A small sensor box is fixed to a 10 mm square post, which runs down through a slot in the box's open rear. Design the lid that closes the box and holds it on the post at the right height.

The box is 38 mm square with 1.5 mm corners. It has pilot holes for 2.2 mm screws on a 30 x 30 mm pattern about its centre. The post's rear face stands 0.3 mm proud of the box's rim. In that face, at the box's centre, is a 4 mm hole through a 1 mm wall; the post is hollow behind it.

A knock may push the box down with 30 N. It is used indoors, within reach of children. Build quantity is five a year.

The post stands 0.3 mm proud of the rim, so a flat lid touches the post first. Its four screws then pull box and lid together on the post, and that clamps the box without any further part.

Friction alone might let the box slide under 30 N. A peg in the middle of the lid therefore enters the post's 4 mm hole: 3.7 mm in diameter and 2 mm long, enough to pass the 1 mm wall. Its shear is 30/10.8 = 2.8 MPa, low even between printed layers. A 0.4 mm chamfer helps it find the hole.

The plate is 3 mm thick, as it bends a little between screws and post. It matches the box's 38 mm outline and has 2.5 mm screw holes. It is printed solid in PETG, flat, with the peg up, so it needs no support.

The part in FreeCAD (millimetres):

```python
"""Box back."""

import FreeCAD as App
import Part
from FreeCAD import Vector

CLEAR = {2.2: 2.5, 2.5: 2.8, 3: 3.4, 3.5: 3.9, 4: 4.5, 6: 6.6}
BOX = 38
BACK_T = 3
BOX_SCREWS, BOX_PEG, BOX_PEG_L, BOX_PEG_PLAY = (30, 30), 4, 2, 0.3

back = Part.makeBox(BOX, BOX, BACK_T, Vector(-BOX / 2, -BOX / 2, 0))
corners = [e for e in back.Edges if abs(e.CenterOfMass.z - BACK_T / 2) < 0.01]
back = back.makeFillet(1.5, corners)

holes = [
    Part.makeCylinder(CLEAR[2.2] / 2, BACK_T + 2, Vector(x, y, -1))
    for x in (-BOX_SCREWS[0] / 2, BOX_SCREWS[0] / 2)
    for y in (-BOX_SCREWS[1] / 2, BOX_SCREWS[1] / 2)
]
back = back.cut(holes)

peg = Part.makeCylinder((BOX_PEG - BOX_PEG_PLAY) / 2, BOX_PEG_L, Vector(0, 0, -BOX_PEG_L))
tip = [e for e in peg.Edges if abs(e.CenterOfMass.z + BOX_PEG_L) < 0.01]
peg = peg.makeChamfer(0.4, tip)

result = back.fuse(peg).removeSplitter()
Part.show(result)
```
